- Closes the back of a servo motor over its encoder and carries the encoder's connector. 10,000 a year.
- Datum: flat rear face of the motor's end shield, on the shaft axis. A sheet seal 0.8 mm thick when squeezed lies on it.
- Shield pilot: 82 mm diameter, 3 mm high.
- Shield threads: four M4 at 53.9 mm radius, the first 28.2° below horizontal on the right, seen from behind, then every 90°.
- Encoder: 48 mm diameter, ending at 27 mm. Its 3 mm cable loops round it at 31 mm radius.
- Connector: on top, centred at 21 mm, seat 55 mm above the axis. Flange 38 mm square, M3 screws on a 31 mm square, tail 20 mm in diameter, cups reaching 11 mm below the flange. A second sheet seal, also 0.8 mm thick when squeezed, lies between seat and flange.
- Must keep out hose water (IP65) and stay within 60 mm of the datum and a 110 mm square.

The part is a deep cup with a flat connector pad, needed in thousands, so it is die-cast in A380. The walls taper toward the closed end, so the die opens along the shaft axis without slides.

The cup is 89 mm across its mouth and 40.2 mm long outside, with walls of about 3 mm. It clears the pilot by 0.2 mm all round and leaves 11 mm behind the encoder. Four ears, 4 mm thick, take the M4 screws outside the sealed ring. Between the upper right ear, seen from behind, and the connector pad only 0.5 mm would be left, too little for the die's steel, so a web as high as the ear joins the two. It stops 3 mm short of the pad's nearest M3 hole.

The connector sits on a 40 mm wide pad joined to the cup by a 26.4 mm neck. The pad is 5.2 mm thick, and its M3 holes run right through. They come out beside the neck, in open air, so a leaking thread cannot wet the encoder. A 21 mm hole takes the connector's tail into the neck. The pad is faced, drilled and tapped after casting, and the cover is painted.

The model, in CadQuery:

```python
"""Encoder cover. z runs rearward along the shaft axis, y points up, and the brief's datum lies at z = 148."""

import math
import cadquery as cq

FRAME = 110  # the square that the cover stays within; the connector's seat lies half of it above the axis
CAST_DRAFT, CORE_DRAFT = 1.5, 3
HOUSING_END = 142
SHIELD_T = 6
SHIELD_END = HOUSING_END + SHIELD_T
COVER_PILOT_D = 82
GASKET_GAP = 0.8
MOTOR_L = 189
COVER_Z = SHIELD_END + GASKET_GAP
COVER_D, COVER_WALL, COVER_EDGE = 89, 3, 5
COVER_SCREW, EAR_D, EAR_T = (47.5, -25.5), 9, 4
PAD_T, PAD_NECK_W, PAD_ROOM_W, PAD_ROOF, PAD_THREAD = 5.2, 26.4, 22, 6, 7  # the pad's screws come out beside its neck, clear of the sealed room
SIGNAL_Z = 169
PEDESTAL_W = 40
SOCKET_PITCH = 31
PAD_HOLE = 21


def level(z):
    return cq.Workplane("XY", origin=(0, 0, z))


def polar(radius, angle):
    return radius * math.cos(math.radians(angle)), radius * math.sin(math.radians(angle))


def lean(height, angle):
    return height * math.tan(math.radians(angle))


def turned(points):
    """A half section of (radius, z) points, revolved about z."""
    return cq.Workplane("XZ").polyline(points).close().revolve(360, (0, 0, 0), (0, 1, 0))


COVER_SCREW_R = math.hypot(*COVER_SCREW)
COVER_SCREW_ANGLE = math.degrees(math.atan2(COVER_SCREW[1], COVER_SCREW[0]))
COVER_SCREWS = [polar(COVER_SCREW_R, COVER_SCREW_ANGLE + 90 * k) for k in range(4)]


def cover_ears():
    return (
        level(COVER_Z)
        .polarArray(COVER_SCREW_R - 4, COVER_SCREW_ANGLE, 360, 4)
        .slot2D(8 + EAR_D, EAR_D)
        .extrude(EAR_T, taper=CORE_DRAFT)
    )


def cover_neck(width=PAD_NECK_W):
    """The neck of the pad for the encoder's receptacle."""
    flare = lean(MOTOR_L - COVER_Z, 1)
    return (
        cq.Workplane("XZ", origin=(0, FRAME / 2, 0))
        .polyline([(-width / 2 - flare, COVER_Z), (width / 2 + flare, COVER_Z), (width / 2, MOTOR_L), (-width / 2, MOTOR_L)])
        .close()
        .extrude(FRAME / 4)
    )


def cover_pad():
    """The pad, its face 55 above the axis."""
    flare = lean(MOTOR_L - COVER_Z, 1)
    return (
        level(COVER_Z)
        .moveTo(0, FRAME / 2 - (PAD_T + flare) / 2)
        .rect(PEDESTAL_W + 2 * flare, PAD_T + flare)
        .workplane(offset=MOTOR_L - COVER_Z)
        .moveTo(0, FRAME / 2 - PAD_T / 2)
        .rect(PEDESTAL_W, PAD_T)
        .loft(ruled=True)
    )


def cover_outside():
    shell = turned([(0, COVER_Z), (COVER_D / 2, COVER_Z), (COVER_D / 2 - lean(MOTOR_L - COVER_Z, CAST_DRAFT), MOTOR_L), (0, MOTOR_L)])
    shell = shell.faces(">Z").edges().fillet(COVER_EDGE)
    x, y = COVER_SCREWS[1]  # a web joins this ear to the pad, since the die's steel between them would be only 0.5 thick
    web = (
        level(COVER_Z)
        .moveTo((PEDESTAL_W / 2 + x) / 2, y + 1)
        .rect(x - PEDESTAL_W / 2, 6)
        .extrude(EAR_T, taper=CORE_DRAFT)
    )
    return shell.union(cover_neck()).union(cover_pad()).union(cover_ears()).union(web)


def cover_room():
    depth, bore, roof = MOTOR_L - COVER_Z - COVER_WALL, COVER_PILOT_D / 2 + 0.2, FRAME / 2 - PAD_ROOF + 1
    room = turned([(0, COVER_Z), (bore, COVER_Z), (bore - lean(depth - 2, CAST_DRAFT), COVER_Z + depth - 2), (bore - 3, COVER_Z + depth), (0, COVER_Z + depth)])
    pad_room = (
        cq.Workplane("XY", origin=(0, roof * 3 / 4, COVER_Z))
        .placeSketch(cq.Sketch().rect(PAD_ROOM_W, roof / 2).vertices().fillet(3))
        .extrude(depth, taper=CAST_DRAFT)
    )
    return room.union(pad_room)


pad_face = cq.Workplane("XZ", origin=(0, FRAME / 2, SIGNAL_Z))

cover = (
    cover_outside()
    .cut(cover_room())
    .cut(level(COVER_Z).pushPoints(COVER_SCREWS).circle(2.25).extrude(EAR_T))
    .cut(pad_face.circle(PAD_HOLE / 2).extrude(PAD_ROOF + 2))
    .cut(
        cq.Workplane("XZ", origin=(0, FRAME / 2, SIGNAL_Z))
        .rarray(SOCKET_PITCH, SOCKET_PITCH, 2, 2)
        .circle(1.5)
        .extrude(PAD_THREAD)
    )
)

result = cover
```
